Design the lid that closes a rotor pod on a toy drone-car. It holds the rotor shaft's upper bush true, keeps the motor from riding up and must open for a motor change. Pods have no room for more screws.

Heights are above the floor, positions from the rotor's axis, y outboard.

- Barrel rim at z 33.5: two joined rounds, radius 6.6 on the axis and 5.0 at y -6.85.
- The rim has three notches, 4.2 wide and 4.5 deep, at 57 degrees either side of outboard and at the inboard end. In each, a bridge lies 0.77 behind the face, its underside at z 30.6.
- Two sockets, about 1.8 across, at x ±4.2, y 0.3.
- Bush 3.5 x 2, upper face at z 36.5; shaft 2.0.
- Motor 7 across at y -6.85, top at z 32.4; two 0.8 leads leave it upward and must turn down beside the shaft.
- Blades sweep above z 36.7.

Side load on the bush is under 1 N in flight. 400,000 are needed yearly.

With no screws, the lid snaps on. PP suits that, but not yet with these tabs: each is 0.66 mm thick and bends 0.4 mm over about 3 mm. A flat tab would strain by 1.5 x 0.66 x 0.4 / 3.1² = 4%, which PP takes. These curve with the rim, most at the inboard end, where the section's inner corners lie 0.76 mm from its neutral axis: 3 x 0.76 x 0.4 / 3.1² = 9%, about where PP yields. Before the mould is made, the barbs must shrink from 0.4 to 0.2 mm, which halves the strain to 5%.

The barbs face inward under the barrel's bridges. Small windows in the lid's top let blades of the mould form them without slides, and a thin tool goes through the same windows to free the lid.

Tabs alone would let the bush shift, so two 1.7 mm pegs enter the barrel's sockets and take the side load.

The plate is 0.8 mm thick. A round boss grips the bush on three crush ribs and ends at z 36.4, just under the bush's face, so that the propeller's hub runs on bronze. A second boss over the motor and a hood between the two give the leads room to turn. Two feet stop 0.3 mm above the motor: it can't climb out, and the lid still seats if the motor is slightly long.

The part in CadQuery (millimetres):

```python
"""Pod lid."""

import math
import cadquery as cq

WALL = 0.8
DRAFT = 0.7
SLOPE = math.tan(math.radians(DRAFT))
SHUT_OFF, BLADE_SHUT_OFF = math.tan(math.radians(5)), math.tan(math.radians(3))  # lean where a mould's halves shut on each other, and on a thin blade
SMALL_CLEAR = 1.6
POD_R, POD_MOTOR_R, POD_Z, POD_TOP, LID_TOP, BOSS_TOP = 6.8, 5.15, 20.0, 33.5, 34.3, 36.4
BARREL_SCREWS = [(4.2, 0.3), (-4.2, 0.3)]
TAB_W, TAB_H, TAB_ANGLE = 4.0, 4.4, 57
BARB_W, BARB, BARB_Z, BRIDGE = 2.4, 0.4, 30.4, 0.77  # each tab's barb catches under a bridge that lies this deep behind the barrel's face
MODULE = 0.4
GEAR_TEETH = 24
PINION_TEETH = 10
MOTOR_Y = -MODULE * (GEAR_TEETH + PINION_TEETH) / 2 - 0.05  # the mesh neither binds nor skips at 0.1 more or less
MOTOR_L = 20
MOTOR_Z = 12.4
BUSH_D = 3.5
UPPER_BUSH_Z = 34.5
SHAFT_WAY = 2.5
CRUSH = 0.09
LEAD_IN = 0.3


def cone(x, y, z, r0, r1, height, way=1):
    return cq.Workplane(obj=cq.Solid.makeCone(r0, r1, height, cq.Vector(x, y, z), cq.Vector(0, 0, way)))


def post(x, y, d, tip, root, slope=SLOPE):
    """A drafted round boss or core pin: d across at its tip, wider toward its root."""
    height = abs(root - tip)
    return cone(x, y, tip, d / 2, d / 2 + slope * height, height, math.copysign(1, root - tip))


def pin(x, y, d, z0, z1):
    return cq.Workplane("XY", origin=(x, y, z0)).circle(d / 2).extrude(z1 - z0)


def mouth(x, y, d, z, way):
    """The lead-in of a seat of diameter d that opens at height z, upward (1) or downward (-1)."""
    return cone(x, y, z - way * (LEAD_IN + 0.1), d / 2 - 0.1, d / 2 + LEAD_IN + 0.05, LEAD_IN + 0.15, way)


def seat(x, y, d, floor, top, tight=CRUSH):
    """A drafted bore for a smooth part of diameter d, with three flat ribs, without draft, that crush by tight and grip it."""
    plane = cq.Plane(origin=(x, y, floor), xDir=(0, 1, 0), normal=(0, 0, 1))
    flats = cq.Workplane(plane).polygon(3, 2 * (d - tight)).extrude(top - floor)
    return post(x, y, d + 0.06, floor, top).intersect(flats)


def rib(x0, x1, y0, y1, tip, root, slope=SLOPE):
    """A drafted block or pocket: this size at its tip, wider toward its root."""
    grow = slope * abs(root - tip)
    return (
        cq.Workplane("XY", origin=((x0 + x1) / 2, (y0 + y1) / 2, tip))
        .rect(x1 - x0, y1 - y0)
        .workplane(offset=root - tip)
        .rect(x1 - x0 + 2 * grow, y1 - y0 + 2 * grow)
        .loft(ruled=True)
    )


def eight(z0, z1):
    """The pod's outline, two barrels side by side, drafted inward from z0 to z1."""
    shrink = lambda z: SLOPE * (z - POD_Z)
    barrel = cone(0, 0, z0, POD_R - shrink(z0), POD_R - shrink(z1), z1 - z0)
    motor_barrel = cone(0, MOTOR_Y, z0, POD_MOTOR_R - shrink(z0), POD_MOTOR_R - shrink(z1), z1 - z0)
    return barrel.rotate((0, 0, 0), (0, 0, 1), -90).union(
        motor_barrel.rotate((0, MOTOR_Y, 0), (0, MOTOR_Y, 1), 90))


def at_tabs(section, width, tip, root, slope=SLOPE):
    """At each of the lid's three tabs, a strip that follows the barrel's wall, drafted from tip to root.
    section: (depth behind the face of the barrel's rim, z)."""
    spots = [(-TAB_ANGLE, 0, POD_R), (TAB_ANGLE, 0, POD_R), (180, MOTOR_Y, POD_MOTOR_R)]
    strips = []
    for angle, y, r in spots:
        rim = r - SLOPE * (POD_TOP - POD_Z)
        ring = (
            cq.Workplane("XZ")
            .polyline([(rim - depth, z) for depth, z in section])
            .close()
            .revolve(180, (0, 0, 0), (0, 1, 0))
        )
        strip = ring.intersect(rib(-width / 2, width / 2, 1, 9, tip, root, slope))
        strips.append(strip.rotate((0, 0, 0), (0, 0, 1), angle).translate((0, y, 0)))
    return strips


TAB_Z = POD_TOP - TAB_H


def barb_windows():
    """Through these the mould forms the barbs, and a blade frees them."""
    top = LID_TOP + 0.2
    return at_tabs([(0.71, BARB_Z), (1.75 - SHUT_OFF * (top - BARB_Z), BARB_Z), (1.75, top), (0.67, top)], BARB_W + 0.1, BARB_Z, top, slope=BLADE_SHUT_OFF)


def make_pod_lid():
    lid = eight(POD_TOP, LID_TOP).faces(">Z").edges().fillet(0.45)
    lid = (
        lid.union(cone(0, 0, LID_TOP, 3.6, 3.3, BOSS_TOP - LID_TOP))
        .union(cone(0, MOTOR_Y, LID_TOP, 3.0, 2.9, BOSS_TOP - LID_TOP))
        .faces(">Z").edges().fillet(0.4)
    )
    lid = lid.union(rib(-2.7, 2.7, MOTOR_Y, -1, BOSS_TOP - 0.4, LID_TOP - 0.1))  # hood over the motor's leads
    tabs = at_tabs([(0.05, TAB_Z), (0.71, TAB_Z), (0.75, POD_TOP), (0.01, POD_TOP)], TAB_W, TAB_Z, POD_TOP)
    barbs = at_tabs([(0.5, TAB_Z + 0.1), (0.75, TAB_Z + 0.1), (BRIDGE + BARB, BARB_Z - 0.3), (BRIDGE + BARB, BARB_Z), (0.5, BARB_Z)], BARB_W, TAB_Z, POD_TOP)
    for strip in tabs + barbs:
        lid = lid.union(strip)
    for side in (-1, 1):  # keep the motor down
        lid = lid.union(rib(*sorted((side * 2.7, side * 3.5)), MOTOR_Y - 0.6, MOTOR_Y + 0.6, MOTOR_Z + MOTOR_L + 0.3, POD_TOP))
    for x, y in BARREL_SCREWS:  # pegs in the barrel's posts take the bush's side load
        lid = lid.union(post(x, y, SMALL_CLEAR + 0.1, POD_TOP - 1.6, POD_TOP))
    room = post(0, MOTOR_Y, 4.3, BOSS_TOP - WALL, 30).union(
        rib(-1.9, 1.9, MOTOR_Y, -1, BOSS_TOP - 0.4 - WALL, 30).cut(pin(0, 0, BUSH_D + 2 * WALL, 29, 38)))
    lid = lid.cut(room)
    for window in barb_windows():
        lid = lid.cut(window)
    return (
        lid.cut(seat(0, 0, BUSH_D, UPPER_BUSH_Z, BOSS_TOP + 1))
        .cut(pin(0, 0, SHAFT_WAY, 30, 38))
        .cut(mouth(0, 0, BUSH_D - CRUSH, BOSS_TOP, 1))
    )


result = make_pod_lid()
```
